A stack of bearings and collars on a ball screw has to be clamped with 5.8 kN and stay clamped while thrust of up to 3,250 N reverses at every change of direction. The part that does this screws onto the shaft's M12 x 1 thread and bears on the end of a hardened collar 15 mm across; from that end, the thread reaches 8 mm outward on the shorter of two shafts. A fixed cover surrounds the joint with a 17 mm hole, and its outer face lies 0.7 mm beyond the collar's end. Builders must be able to undo it with a common spanner and use it again without harm to the thread. Production is 60,000 a year.

I turn it from 19.05 mm square C45 bar, so the flats for a 19 mm spanner come with the stock and need no milling. The corners stay as they are.

The length is 8 mm, all that the shorter shaft's thread offers, and gives about seven full turns of engagement. A 16 mm boss, 1.5 mm long, reaches into the cover's hole with 0.5 mm to spare all round and keeps the square 0.8 mm away from the cover. Thread and boss face are cut in one chucking: a face out of square would bend the shaft as it tightens.

Against loosening, an M3 cross hole runs from the middle of one flat to the thread. It takes a set screw with a soft pad under it, so the shaft's thread isn't marked and the nut can be used again. The part is tumbled and blackened.

CAD program (build123d, mm):

```python
"""Locknut. Its outer face lies at z = 0; the boss bears on the collar."""

import math
from build123d import *

SMALL_EDGE = 0.3
M3 = (3, 0.5)
M12 = (12, 1)
LOCKNUT_FLATS, LOCKNUT_L = 19.05, 8  # 3/4 inch square bar, with its corners left sharp
BOSS_D, BOSS_L = 16, 1.5
LOCK_SCREW_Z = (LOCKNUT_L - BOSS_L) / 2
LOCK_SCREW_ANGLE = 90
ON_BASE = (Align.CENTER, Align.CENTER, Align.MIN)


def polar(radius, angle, z=0):
    return Vector(radius * math.cos(math.radians(angle)), radius * math.sin(math.radians(angle)), z)


def radial(radius, angle, z):
    """A place whose Z points away from the screw's axis."""
    return Plane(origin=polar(radius, angle, z), x_dir=(0, 0, 1), z_dir=polar(1, angle)).location


def turned(outline):
    """A (radius, z) outline revolved about Z."""
    with BuildPart() as solid:
        with BuildSketch(Plane.XZ):
            Polygon(*outline, align=None)
        revolve(axis=Axis.Z)
    return solid.part


def through_hole(d, length, edge):
    """A hole up from z = 0, chamfered at both mouths."""
    return turned([(0, 0), (d / 2 + edge, 0), (d / 2, edge), (d / 2, length - edge), (d / 2 + edge, length), (0, length)])


bore = through_hole(M12[0], LOCKNUT_L, SMALL_EDGE)
with BuildPart() as nut:
    Box(LOCKNUT_FLATS, LOCKNUT_FLATS, LOCKNUT_L - BOSS_L, align=ON_BASE)
    Cylinder(BOSS_D / 2, LOCKNUT_L, align=ON_BASE)
    chamfer(nut.edges().sort_by(Axis.Z)[-1], SMALL_EDGE)
    add(bore, mode=Mode.SUBTRACT)
    with Locations(radial(0, LOCK_SCREW_ANGLE, LOCK_SCREW_Z)):
        Cylinder(M3[0] / 2, LOCKNUT_FLATS, align=ON_BASE, mode=Mode.SUBTRACT)

result = nut.part
```
